Half of a two-bladed propeller that turns clockwise seen from above. The blade folds for transport and has to open by itself when the motor starts.

Datum: the blade's pivot axis, z up from the root's lower bearing face.

- It swings on a post of 3.6 mm, between two faces 4.12 mm apart. The post stands 5.25 mm from the rotor's axis.
- Two blades lift 0.49 N at 6,600 rpm and about 0.85 N at 8,700 rpm.
- On the rear rotors, a housing of the body reaches in to about 62 mm from the rotor's axis and up to about z = 0. The blade may pass over it; the body's flank rises 70 mm from the axis.
- It will strike grass, walls and fingers, and the buyer replaces it.
- 400,000 a year.

Strikes decide the material: PA6 bends where a stiffer, brittle plastic would snap. The blade is moulded in a two-plate mould and gated at the root.

The root is a ring 6.2 mm across and 4 mm high, which leaves 0.12 mm of end play, with a 3.8 mm bore that swings freely. Top speed pulls on it with 0.8 g x 31 mm x (911 rad/s)² = 21 N. The ring's two sides have 2 x 1.2 x 4 = 9.6 mm², so the stress is only about 2 MPa.

The blade reaches 60 mm from its pivot. It is widest between 23 and 30 mm out, and its pitch falls from about 21° at 17 mm to 14° at 50 mm, because the outer part moves faster. Thickness falls from 1.7 to 0.8 mm, with 0.6 mm edges that the melt can fill.

It rises by 1° toward the tip, which helps the outer end over the body's housing.

The part in build123d (millimetres):

```python
"""CW blade."""

import functools
import math
from build123d import *

DRAFT = 1.0
SLIGHT = 0.5
NO_DRAFT_TO = 3  # bosses and holes up to this height stand square
GAP = 0.1  # between pieces that only lie beside each other
LEAD_IN = 0.35  # chamfer on posts, pegs and bores
ROOT_D = 6.2
ROOT_H = 4
SLEEVE_D = 3.6
BLADE_EDGE = 0.6
BLADE_CONE = 1
BLADE = [(0.8, 2.3, 3.1, -2.3, 1.1, 1.7, 0.05), (4.5, 3.7, 3.4, -3.6, 0.7, 1.6, 0.1), (8, 5.4, 3.7, -5.2, 0.4, 1.4, 0.3), (12, 6.4, 3.8, -6.9, -0.9, 1.3, 0.5), (17, 6.7, 3.9, -8, -1.8, 1.2, 0.7),
         (23, 6.8, 3.8, -8.9, -2, 1.1, 0.8), (30, 6.5, 3.7, -9.1, -1.6, 1.1, 0.8), (37, 6, 3.5, -8.3, -0.9, 1, 0.7), (44, 5.3, 3.3, -7, -0.1, 0.9, 0.6), (50, 4.6, 3.1, -5.7, 0.6, 0.9, 0.5),
         (55, 4, 2.9, -4.5, 1.2, 0.8, 0.4), (58, 3.7, 2.8, -3.7, 1.5, 0.8, 0.3), (60, 3.5, 2.7, -2.2, 1.8, 0.8, 0.2)]


def lean(height, angle=DRAFT):
    return height * math.tan(math.radians(angle))


def pin(at, root, tip, d, draft=SLIGHT, plane=Plane.XY):
    """A boss, or the core of a hole: d across at its tip, and wider toward its root."""
    seat = plane.location * Location((at[0], at[1], root), (0 if tip > root else 180, 0, 0))
    height = abs(tip - root)
    return seat * (Solid.make_cone(d / 2 + lean(height, draft), d / 2, height) if draft > DRAFT or (draft and height > NO_DRAFT_TO) else Solid.make_cylinder(d / 2, height))


def mouth(at, level, way, d, lead=LEAD_IN):
    """What chamfers a bore that is d across where it opens at level, and runs up (way 1) or down (-1) from there."""
    return pin(at, level - way * 0.1, level + way * (lead + 0.2), d - 0.4, 45)


def blade_sections():
    """For each section: its place along the blade, and its leading edge, middle and trailing edge on the camber line."""
    rise = lambda x: Vector(0, 0, lean(x, BLADE_CONE))
    return [(x, Vector(x, y0, z0) + rise(x), Vector(x, (y0 + y1) / 2, (z0 + z1) / 2 + camber) + rise(x), Vector(x, y1, z1) + rise(x), t) for x, y0, z0, y1, z1, t, camber in BLADE]


@functools.cache
def make_ccw_blade():
    """The underside of its root is z = 0, and it points along x."""
    sections = []
    for x, lead, middle, trail, t in blade_sections():
        edge, thick = Vector(0, 0, BLADE_EDGE / 2), Vector(0, 0, t / 2)
        sections.append(Wire([Edge.make_three_point_arc(lead + edge, middle + thick, trail + edge), Edge.make_line(trail + edge, trail - edge),
                              Edge.make_three_point_arc(trail - edge, middle - thick, lead - edge), Edge.make_line(lead - edge, lead + edge)]))
    with BuildPart() as blade:
        add(Solid.make_loft(sections))
        Cylinder(ROOT_D / 2, ROOT_H, align=(Align.CENTER, Align.CENTER, Align.MIN))
        Cylinder(SLEEVE_D / 2 + GAP, 3 * ROOT_H, mode=Mode.SUBTRACT)
        add(mouth((0, 0), ROOT_H, -1, SLEEVE_D + 2 * GAP, 0.3), mode=Mode.SUBTRACT)
    return blade.part


shape = make_ccw_blade()

with BuildPart() as part:
    add(shape)
    mirror(about=Plane.XZ, mode=Mode.REPLACE)

result = part.part
```
